Datum: centre of the base; z up, x along jaw travel.
- Job: air cylinder, jaw guide and mount of a small two-jaw gripper; 20,000 a year.
- Piston: 10 mm bore, underside at z 7.5 to 16.95. Rod 3.5 mm; its head, 7.6 × 3.2 mm, sinks to z 33.4.
- Rod bush 8.06 × 3.2 mm from z 26.65, bead 8.3 mm. O-rings: 3.5 × 1.2 above it, 7.1 × 1.6 on piston and end plug.
- End plug: 10.94 mm flange on a DIN 472 11 × 1 ring at z 1.6.
- Levers 3.3 mm thick on 2 × 12 mm dowels along y, at x ±12.3, z 40.7.
- Jaw feet 7 × 3.4 mm, underside z 43.1, with 3 mm webs above.
- Band seats at z 35, outline 32 × 15.5 mm; cap barbs catch at z 39.55.
- Mounting: M3, 16 mm apart, with 5 mm sleeves, on both broad faces and base. M3 air fittings; switch 5 mm wide.
- Loads: 8 bar; 60 N sideways on a jaw, 50 mm above its underside.

One block has to seal, guide and mount, so I saw it from an extruded aluminium section, mill it from six sides and hard anodise it. The coat gives piston and jaws a hard running skin.

- The neck is 13.3 mm thick. That leaves 3.1 mm walls beside the T-slot and 2.3 mm ribs over the jaw feet; the side load bends the ribs to about 60 MPa and the walls to about 100 MPa.
- A 3.4 mm slot takes levers and rod head, and keeps the rod from turning. A well at z 33.1 gives the head room at the bottom.
- The bore opens through an 11 mm counterbore and a 15° cone from 10.6 mm, so that O-rings enter uncut. A relief at the lower airway keeps its edge off the piston seal.
- In the base, the sleeve seats would leave a feather of metal beside the counterbore. A 3 mm notch removes it.
- Each dowel hole has a floor to press against, with a 1 mm vent that also admits a drift.

The part in build123d (millimetres):

```python
"""Body."""

import math
from build123d import *

WIDTH = 32
THICK = 15.5
CROWN_R = 45
CORNER_R = 0.3
SHOULDER_Z = 35
JAW_STROKE = 3
OVERTRAVEL = 0.15
PIVOT_X = 12.3
PIVOT_Z = 40.7
LONG_ARM = 10.2
SHORT_ARM = 3.4
JAW_TRAVEL = JAW_STROKE + OVERTRAVEL
PISTON_STROKE = JAW_TRAVEL * LONG_ARM / SHORT_ARM
PIN_L = 12
PIN_LEAD = 0.3  # on the pin's tail, in its hole and in the lever
PIN_HOLE_D = 1.99
PIN_SUNK = 0.15
PIN_VENT_D = 1  # lets the air out and a drift in
JAW_T = 7
FOOT_Z = 43.1
FLANGE_H = 3.4
NECK_INSET = 1.1
NECK_TOP_Z = 48.8
NECK_CORNER_R = 0.7
NECK_EDGE = 0.3
LEVER_SLOT_W = 3.4
LEVER_SLOT_LEAD = 0.3
WELL_Z = 33.1  # floor of the well that the rod's head sinks into
WELL_L = 12.4
ROD_WAY_D = 4.2
GUIDE_PLAY = 0.02  # the jaws are ground in classes 0.01 apart and matched to their slot
T_SLOT_W = JAW_T + GUIDE_PLAY
T_SLOT_H = FLANGE_H + GUIDE_PLAY
T_SLOT_Z = FOOT_Z - GUIDE_PLAY / 2
NECK_T = THICK - 2 * NECK_INSET
PIN_DEPTH = PIN_SUNK + PIN_L
CATCH_Z = 39  # middle of the grooves that the cap snaps into
CATCH_W = 1.5
CATCH_DEPTH = 0.7
M3 = 3
M3_PITCH = 0.5
M3_CORE = M3 - M3_PITCH
MOUNT_PITCH = 16
MOUNT_Z = 7.5
SEAT_D = 5
SEAT_DEPTH = 1.2
SEAT_EDGE = 0.2
CROSS_THREAD_DEPTH = 6
BASE_THREAD_DEPTH = 5.7
BASE_DRILL_DEPTH = 7
BASE_SEAT_EDGE = 0.1
MOUNT_X = (-MOUNT_PITCH / 2, MOUNT_PITCH / 2)
PORT_Y = -3
PORT_Z = (10.2, 25.8)
PORT_FACE_D = 7
PORT_FACE_DEPTH = 0.8
PORT_THREAD_L = 4
PORT_DRILL_L = 5
AIRWAY_D = 1
AIRWAY_L = 11.8
PORT_FACE_X = PORT_FACE_DEPTH - WIDTH / 2
SENSOR_Y = -1.1
SENSOR_MOUTH_W = 5.2
SENSOR_W = 6.5
SENSOR_LIP = 1.4
SENSOR_DEPTH = 4.7
SENSOR_END_Z = 30.5
SEAL_GROOVE_W = 2.1
ROD_SEAL_CORD = 1.2
SLIDING_SQUEEZE = 0.2  # mm off the cord, on piston and rod
BORE_D = 10
COUNTERBORE_D = 11
COUNTERBORE_L = 3.6
COUNTERBORE_EDGE = 0.3
NOTCH_W = 3  # takes away the thin walls between the counterbore and the seats in the base
NOTCH_L = 12.5
MOUTH_D = 10.6
SEAL_LEAD_ANGLE = 15
RELIEF_D = 10.4  # keeps the edge of the lower airway off the piston's seal
RELIEF_W = 1.2
RELIEF_ANGLE = 20
RELIEF_Z = PORT_Z[0] - RELIEF_W / 2
RING_Z = 1.6
RING_T = 1
RING_GROOVE_D = 11.4
RING_GROOVE_W = 1.1
PLUG_L = 4.9
PLUG_Z = RING_Z + RING_T
PISTON_LAND = 1.2
PISTON_TAIL_L = 2.5
MAGNET_T = 2.5
MAGNET_ROOM = 0.2  # between the piston's magnet and the rod bush, with the piston up
PISTON_Z = PLUG_Z + PLUG_L + PISTON_STROKE
PISTON_GROOVE_Z = PISTON_TAIL_L + PISTON_LAND
PISTON_L = PISTON_GROOVE_Z + SEAL_GROOVE_W + PISTON_LAND
HUB_L = PISTON_L + MAGNET_T + MAGNET_ROOM
BUSH_D = 8
BUSH_L = 3.2
BUSH_PROUD = 0.2
BUSH_MOUTH_D = 8.5
BEAD_GROOVE_D = 8.4
BEAD_GROOVE_W = 0.8
BUSH_Z = PISTON_Z + HUB_L
ROOF_Z = BUSH_Z + BUSH_PROUD
BEAD_GROOVE_Z = BUSH_Z + (BUSH_L - BEAD_GROOVE_W) / 2
ROD_D = 3.5
GLAND_L = 1.9
GLAND_MOUTH_D = 6.2
SEAT_ANGLE = 30  # of the cones that lead into bush seat and gland
ROD_HOLE_D = 3.7
GLAND_D = ROD_D + 2 * (ROD_SEAL_CORD - SLIDING_SQUEEZE)
GLAND_Z = BUSH_Z + BUSH_L
DRILL_POINT = 118
ON_BASE = (Align.CENTER, Align.CENTER, Align.MIN)


def point_length(d):
    """Length of a twist drill's point."""
    return d / 2 / math.tan(math.radians(DRILL_POINT / 2))


def cone_length(wide, narrow, angle):
    """Length of a cone between two diameters; angle is to its axis."""
    return (wide - narrow) / 2 / math.tan(math.radians(angle))


def crown_x(y, inset=0):
    """Where a crowned narrow face lies at y."""
    return WIDTH / 2 - CROWN_R + math.sqrt((CROWN_R - inset) ** 2 - y**2)


MOUTH_L = cone_length(MOUTH_D, BORE_D, SEAL_LEAD_ANGLE)


def crowned(inset=0, corner_r=CORNER_R):
    """The gripper's cross-section: flat broad faces and crowned narrow ones."""
    x, y = crown_x(THICK / 2 - inset, inset), THICK / 2 - inset
    with BuildSketch(mode=Mode.PRIVATE) as outline:
        with BuildLine():
            for side in (-1, 1):
                ThreePointArc((side * x, -side * y), (side * (WIDTH / 2 - inset), 0), (side * x, side * y))
                Line((side * x, side * y), (-side * x, side * y))
        make_face()
        fillet(outline.vertices(), corner_r)
    return outline.sketch


def half_section(points, plane=Plane.XZ):
    """Half the section of a round piece or hole, from (diameter, height) pairs."""
    with BuildSketch(plane, mode=Mode.PRIVATE) as section:
        with BuildLine():
            Polyline([(d / 2, z) for d, z in points], close=True)
        make_face()
    return section.sketch


def stepped_hole(points, mouth, inward):
    """Section and axis of a hole that starts at mouth, from (diameter, depth) pairs."""
    across = Vector(0, 0, 1) if inward[2] == 0 else Vector(1, 0, 0)
    plane = Plane(mouth, x_dir=across, z_dir=across.cross(Vector(inward)))
    return half_section([(0, points[0][1]), *points, *([(0, points[-1][1])] if points[-1][0] else [])], plane), Axis(mouth, inward)


def seat(edge):
    """The mouth of a mounting hole: a chamfered seat for a centring sleeve."""
    return [(SEAT_D + 2 * edge, 0), (SEAT_D, edge), (SEAT_D, SEAT_DEPTH), (M3, SEAT_DEPTH)]


ring_top, relief_top, gland_top = RING_Z + RING_GROOVE_W, RELIEF_Z + RELIEF_W, GLAND_Z + GLAND_L
relief_ramp, gland_cone = cone_length(RELIEF_D, BORE_D, RELIEF_ANGLE), cone_length(GLAND_MOUTH_D, ROD_HOLE_D, SEAT_ANGLE)
cylinder = [
    (COUNTERBORE_D + 2 * COUNTERBORE_EDGE, 0), (COUNTERBORE_D, COUNTERBORE_EDGE),
    (COUNTERBORE_D, RING_Z), (RING_GROOVE_D, RING_Z), (RING_GROOVE_D, ring_top), (COUNTERBORE_D, ring_top),
    (COUNTERBORE_D, COUNTERBORE_L), (MOUTH_D, COUNTERBORE_L), (BORE_D, COUNTERBORE_L + MOUTH_L),
    (BORE_D, RELIEF_Z - relief_ramp), (RELIEF_D, RELIEF_Z), (RELIEF_D, relief_top), (BORE_D, relief_top + relief_ramp),
    (BORE_D, ROOF_Z), (BUSH_MOUTH_D, ROOF_Z), (BUSH_D, ROOF_Z + cone_length(BUSH_MOUTH_D, BUSH_D, SEAT_ANGLE)),
    (BUSH_D, BEAD_GROOVE_Z), (BEAD_GROOVE_D, BEAD_GROOVE_Z),
    (BEAD_GROOVE_D, BEAD_GROOVE_Z + BEAD_GROOVE_W), (BUSH_D, BEAD_GROOVE_Z + BEAD_GROOVE_W),
    (BUSH_D, GLAND_Z), (GLAND_D, GLAND_Z), (GLAND_D, gland_top), (ROD_HOLE_D, gland_top),
    (ROD_HOLE_D, WELL_Z - point_length(ROD_WAY_D - ROD_HOLE_D)), (ROD_WAY_D, WELL_Z), (ROD_WAY_D, NECK_TOP_Z),
]
cross_hole = [*seat(SEAT_EDGE), (M3, CROSS_THREAD_DEPTH)]
base_hole = [
    *seat(BASE_SEAT_EDGE), (M3, BASE_THREAD_DEPTH), (M3_CORE, BASE_THREAD_DEPTH),
    (M3_CORE, BASE_DRILL_DEPTH), (0, BASE_DRILL_DEPTH + point_length(M3_CORE)),
]
pin_hole = [(PIN_HOLE_D + 2 * PIN_LEAD, 0), (PIN_HOLE_D, PIN_LEAD), (PIN_HOLE_D, PIN_DEPTH), (PIN_VENT_D, PIN_DEPTH), (PIN_VENT_D, NECK_T)]
port = [
    (PORT_FACE_D, -PORT_FACE_DEPTH), (PORT_FACE_D, 0), (M3, 0), (M3, PORT_THREAD_L), (M3_CORE, PORT_THREAD_L),
    (M3_CORE, PORT_DRILL_L), (AIRWAY_D, PORT_DRILL_L + point_length(M3_CORE - AIRWAY_D)), (AIRWAY_D, AIRWAY_L),
]
with BuildPart() as body:
    extrude(crowned(), SHOULDER_Z)
    extrude(crowned(NECK_INSET, NECK_CORNER_R), NECK_TOP_Z)
    chamfer(body.edges().group_by(Axis.Z)[-1], NECK_EDGE)
    # Lever slot, flared at its ends, and the well in its floor
    with BuildSketch(Plane.XY.offset(SHOULDER_Z)):
        Rectangle(WIDTH, LEVER_SLOT_W)
        with GridLocations(2 * crown_x(LEVER_SLOT_W / 2 + LEVER_SLOT_LEAD, NECK_INSET), 0, 2, 1):
            RegularPolygon(LEVER_SLOT_W / 2 + LEVER_SLOT_LEAD, 4)
    extrude(amount=NECK_TOP_Z - SHOULDER_Z, mode=Mode.SUBTRACT)
    with BuildSketch(Plane.XY.offset(WELL_Z)):
        SlotOverall(WELL_L, LEVER_SLOT_W)
    extrude(amount=SHOULDER_Z - WELL_Z, mode=Mode.SUBTRACT)
    # Jaw guide
    with Locations((0, 0, T_SLOT_Z)):
        Box(WIDTH, T_SLOT_W, T_SLOT_H, align=ON_BASE, mode=Mode.SUBTRACT)
    # Cylinder bore, with ring groove, relief, bush seat, rod gland and the rod's way; the gland's cone also breaks the rod hole's edge
    revolve(*stepped_hole(cylinder, (0, 0, 0), (0, 0, 1)), mode=Mode.SUBTRACT)
    revolve(*stepped_hole([(GLAND_MOUTH_D, 0), (ROD_HOLE_D, gland_cone)], (0, 0, GLAND_Z), (0, 0, 1)), mode=Mode.SUBTRACT)
    # Notches and mounting holes
    Box(NOTCH_L, NOTCH_W, SEAT_DEPTH, align=ON_BASE, mode=Mode.SUBTRACT)
    with BuildSketch(Plane.XZ):
        with Locations([(x, MOUNT_Z) for x in MOUNT_X]):
            Circle(M3_CORE / 2)
    extrude(amount=THICK, both=True, mode=Mode.SUBTRACT)
    for x in MOUNT_X:
        revolve(*stepped_hole(base_hole, (x, 0, 0), (0, 0, 1)), mode=Mode.SUBTRACT)
        for side in (-1, 1):
            revolve(*stepped_hole(cross_hole, (x, side * THICK / 2, MOUNT_Z), (0, -side, 0)), mode=Mode.SUBTRACT)
    # Pivot holes, in line through both guide walls
    for x in (-PIVOT_X, PIVOT_X):
        revolve(*stepped_hole(pin_hole, (x, -NECK_T / 2, PIVOT_Z), (0, 1, 0)), mode=Mode.SUBTRACT)
    # Air ports
    for z in PORT_Z:
        revolve(*stepped_hole(port, (PORT_FACE_X, PORT_Y, z), (1, 0, 0)), mode=Mode.SUBTRACT)
    # Sensor slot, open at the base
    for width, depth in ((SENSOR_MOUTH_W, SENSOR_DEPTH), (SENSOR_W, SENSOR_DEPTH - SENSOR_LIP)):
        with BuildSketch(Plane.YZ.offset(WIDTH / 2 - SENSOR_DEPTH)):
            with Locations((SENSOR_Y, 0)):
                SlotCenterToCenter(2 * SENSOR_END_Z, width, rotation=90)
        extrude(amount=depth, mode=Mode.SUBTRACT)
    # Grooves for the cap's barbs
    with Locations([(side * (WIDTH / 2 - NECK_INSET), 0, CATCH_Z) for side in (-1, 1)]):
        Box(2 * CATCH_DEPTH, THICK, CATCH_W, mode=Mode.SUBTRACT)

result = body.part
```
